This part carries the roll drive of a robot forearm in the round nose of a cast elbow housing.

Datum: centre and front face of the nose, z forward, x up.
- Housing: bore 142 H7, 24 mm deep, opening into a hollow; six M6 threads on 156 mm, the first 30° from x.
- Reducer, axis at x = −10, seated at z = 21: flange 147 mm, spigot 115 mm and 32.5 mm long with its own O-ring round it, twelve M5 screws on 132 mm. Screw heads on its input gear end 51.5 mm behind the seat.
- Motor, axis at x = 35, flange at z = −44: pilot 50 mm, four M4 on 70 mm, 30 mm pinion.
- A fixed 32 mm tube, pressed in on the reducer's axis.

Peak output torque is 216 N·m. Forearm and payload, braked at 2 g, tilt the reducer with 375 N·m. The gears run in grease, renewed from outside. A wire anchor with two M4 screws sits on the rear face. At the roll's zero, a 5 mm gauge blade drops into the front face beside the reducer's flange, on the +x side. 150 a year.

Everything outside is round about the nose, while the seats inside lie on two other axes. So I turn the body from 6061-T6 bar and bore the offset seats on the mill.

The pilot is 141.88 mm, a free fit in the 142 bore. The reducer's flange reaches 83.5 mm from the nose's centre, which sets the 170 mm outer flange. Its seat leaves only about 3.4 mm of wall at the lowest point.

Some housing screws lie under the reducer, so all six heads are sunk 8 mm and go in first; each takes 216 ÷ 0.078 ÷ 6 = 460 N sideways from the torque. The tilt pulls the worst one with 4 × 375 ÷ 0.156 ÷ 6 = 1,600 N, well under the 10 kN that an M6 clamps with at 10 N·m. The gear room is 53 mm deep, which clears the input gear's screws by 1.5 mm and leaves a 12 mm floor to grip the tube. A 34 mm pocket takes the pinion.

An O-ring recess seals the motor. Two slanting ways lead grease in and out past the reducer. Two M4 threads take the wire anchor, and a slot 3 mm deep takes the gauge blade.

The part in CadQuery (millimetres):

```python
"""J4 gear case."""

import math
import cadquery as cq

ELBOW_UP = 50  # from J3, the elbow's hinge, up to J4, the roll axis; the nose and the seats below are measured from J3 too
LEAD = 0.5  # lead-in chamfers
WIDE_SLIP = 0.12  # clearance of a turned pilot in a seat too large for the boring head, taken off the pilot
WIDE_SEAT = 0.1  # the seat for the reducer's h7 spigot is too large for the boring head, and is milled so much over
ZERO_W = 5  # at its zero, a gauge blade drops into a slot on each side of a joint
PITCH = {4: 0.7, 5: 0.8, 6: 1, 8: 1.25}
TAP_DRILL = {4: 3.3, 5: 4.2, 6: 5, 8: 6.8}
CLEAR = {6: 6.6}
SINK = {6: 11, 8: 15}  # counterbores
DRILL_POINT = 140
J4_MOTOR_PCD, J4_MOTOR_SCREW, J4_MOTOR_SCREWS = 70, 4, 4
J4_MOTOR_PILOT, J4_MOTOR_PILOT_H = 50, 5
# size 32, for its bearing: forearm and payload, braked at 2 g, tilt it with 375 N m of 580
J4_REDUCER_OD, J4_REDUCER_REAR_D, J4_REDUCER_REAR = 147, 115, 32.5
J4_REDUCER_PCD, J4_REDUCER_SCREWS, J4_REDUCER_SCREW = 132, 12, 5
J4_MODULE, J4_PINION, J4_WHEEL = 1, 28, 62
J4_CENTRES = J4_MODULE * (J4_PINION + J4_WHEEL) / 2
CORD_GROOVE = 2.7
CORD_DEPTH = 1.6
NOSE_Y, NOSE_X, NOSE_BORE, NOSE_D = 60, 135, 142, 170  # the round opening that takes the J4 gear case
J4_MOTOR_SEAT, J4_SEAT, GEAR_CASE_BACK = 91, 156, 12
J4_TUBE_D = 32
ELBOW_TIE_OUT = 36  # foot of the wrist harness's bracket, from J4
J4_GREASE_R, J4_GREASE_ANGLE, J4_GREASE_LEAN = 90, 52, 45
NOSE_SCREW_PCD, NOSE_SCREWS = 156, 6
ELBOW_TIE_SCREWS = [(0, 0), (-10, 0)]


def turned(outline):
    """A solid about z from its (radius, z) outline."""
    return cq.Workplane("XZ").polyline(outline).close().revolve(360, (0, 0), (0, 1)).val()


def drilled(d, depth):
    tip = d / 2 / math.tan(math.radians(DRILL_POINT / 2))
    return turned([(0, 0), (d / 2, 0), (d / 2, -depth), (0, -depth - tip)])


def tapped(m, depth):
    d, deep = TAP_DRILL[m], depth + 2 * PITCH[m]
    tip = d / 2 / math.tan(math.radians(DRILL_POINT / 2))
    return turned([(0, 0), (m / 2, 0), (m / 2, -depth), (d / 2, -depth), (d / 2, -deep), (0, -deep - tip)])


def placed(spots, tool):
    """The tool at every point of a workplane."""
    return spots.eachpoint(lambda loc: tool.moved(loc), True)


J4_MOTOR_Y = ELBOW_UP + J4_CENTRES
BACK_Z, FRONT_Z = J4_MOTOR_SEAT - NOSE_X, J4_SEAT - NOSE_X
CASE_BACK = cq.Plane((J4_MOTOR_Y - NOSE_Y, 0, BACK_Z), (1, 0, 0), (0, 0, -1))
CASE_FRONT = cq.Plane((ELBOW_UP - NOSE_Y, 0, FRONT_Z), (1, 0, 0), (0, 0, 1))
ELBOW_TIE_FACE = cq.Plane((ELBOW_UP - NOSE_Y, ELBOW_TIE_OUT, BACK_Z), (0, -1, 0), (0, 0, -1))
GEAR_ROOM = J4_SEAT - J4_MOTOR_SEAT - GEAR_CASE_BACK

# turned body, with a lead-in on every corner that stands out
neck_r, pilot_r, nose_r = (NOSE_BORE - 2) / 2, (NOSE_BORE - WIDE_SLIP) / 2, NOSE_D / 2
case = cq.Workplane(obj=turned([
    (0, BACK_Z),
    (neck_r - 1, BACK_Z),
    (neck_r, BACK_Z + 1),
    (neck_r, -18),
    (pilot_r, -18 + pilot_r - neck_r),
    (pilot_r, 0),
    (nose_r - 1, 0),
    (nose_r, 1),
    (nose_r, FRONT_Z - 1),
    (nose_r - 1, FRONT_Z),
    (0, FRONT_Z),
]))

# screw holes
case = (
    case.faces(">Z").workplane(origin=(0, 0, 0))
    .polarArray(NOSE_SCREW_PCD / 2, 180 / NOSE_SCREWS, 360, NOSE_SCREWS)
    .cboreHole(CLEAR[6], SINK[6], 8)
)

# reducer seat, gear room and tube seat
seat_r, tube_r = (J4_REDUCER_REAR_D + WIDE_SEAT) / 2, J4_TUBE_D / 2
seat_z = -J4_REDUCER_REAR - 1
front_bores = turned([
    (0, 0),
    (seat_r + LEAD, 0),
    (seat_r, -LEAD),
    (seat_r, seat_z),
    (100 / 2, seat_z),
    (100 / 2, -GEAR_ROOM),
    (tube_r + LEAD, -GEAR_ROOM),
    (tube_r, -GEAR_ROOM - LEAD),
    (tube_r, -GEAR_ROOM - GEAR_CASE_BACK - 0.5),
    (0, -GEAR_ROOM - GEAR_CASE_BACK - 0.5),
])
case = case.cut(placed(cq.Workplane(CASE_FRONT), front_bores))

# reducer screws
reducer_spots = cq.Workplane(CASE_FRONT).polarArray(J4_REDUCER_PCD / 2, 180 / J4_REDUCER_SCREWS, 360, J4_REDUCER_SCREWS)
case = case.cut(placed(reducer_spots, tapped(J4_REDUCER_SCREW, 16)))

# motor O-ring, motor seat and pinion room
ring_r, motor_r = J4_MOTOR_PILOT / 2 + CORD_GROOVE, J4_MOTOR_PILOT / 2
motor_z = -J4_MOTOR_PILOT_H - 1
back_bores = turned([
    (0, 0),
    (ring_r, 0),
    (ring_r, -CORD_DEPTH),
    (motor_r + LEAD, -CORD_DEPTH),
    (motor_r, -CORD_DEPTH - LEAD),
    (motor_r, motor_z),
    (34 / 2, motor_z),
    (34 / 2, motor_z - 25.5),
    (0, motor_z - 25.5),
])
case = case.cut(placed(cq.Workplane(CASE_BACK), back_bores))

# motor screws
motor_spots = cq.Workplane(CASE_BACK).polarArray(J4_MOTOR_PCD / 2, 45, 360, J4_MOTOR_SCREWS)
case = case.cut(placed(motor_spots, tapped(J4_MOTOR_SCREW, 8)))

# tie screws
case = case.cut(placed(cq.Workplane(ELBOW_TIE_FACE).pushPoints(ELBOW_TIE_SCREWS), tapped(4, 8.5)))

# zero slot
zero_slot = (
    cq.Workplane(CASE_FRONT)
    .center(J4_REDUCER_OD / 2 + 12, 0)
    .rect(24, ZERO_W)
    .extrude(-3)
    .edges("|Z")
    .fillet(2.3)
)
case = case.cut(zero_slot)

# J4 grease inlet and outlet: seat, thread and way
for angle, m in ((-J4_GREASE_ANGLE, 6), (J4_GREASE_ANGLE, 8)):
    port = (
        cq.Workplane(CASE_FRONT)
        .transformed(rotate=(0, 0, angle))
        .transformed(offset=(J4_GREASE_R, 0, 0), rotate=(0, J4_GREASE_LEAN, 0))
        .transformed(offset=(0, 0, -9))
    )
    case = (
        case.cut(port.circle(SINK[8] / 2).extrude(12))
        .cut(placed(port, tapped(m, 11)))
        .cut(placed(port, drilled(TAP_DRILL[6], 52)))
    )

result = case
```
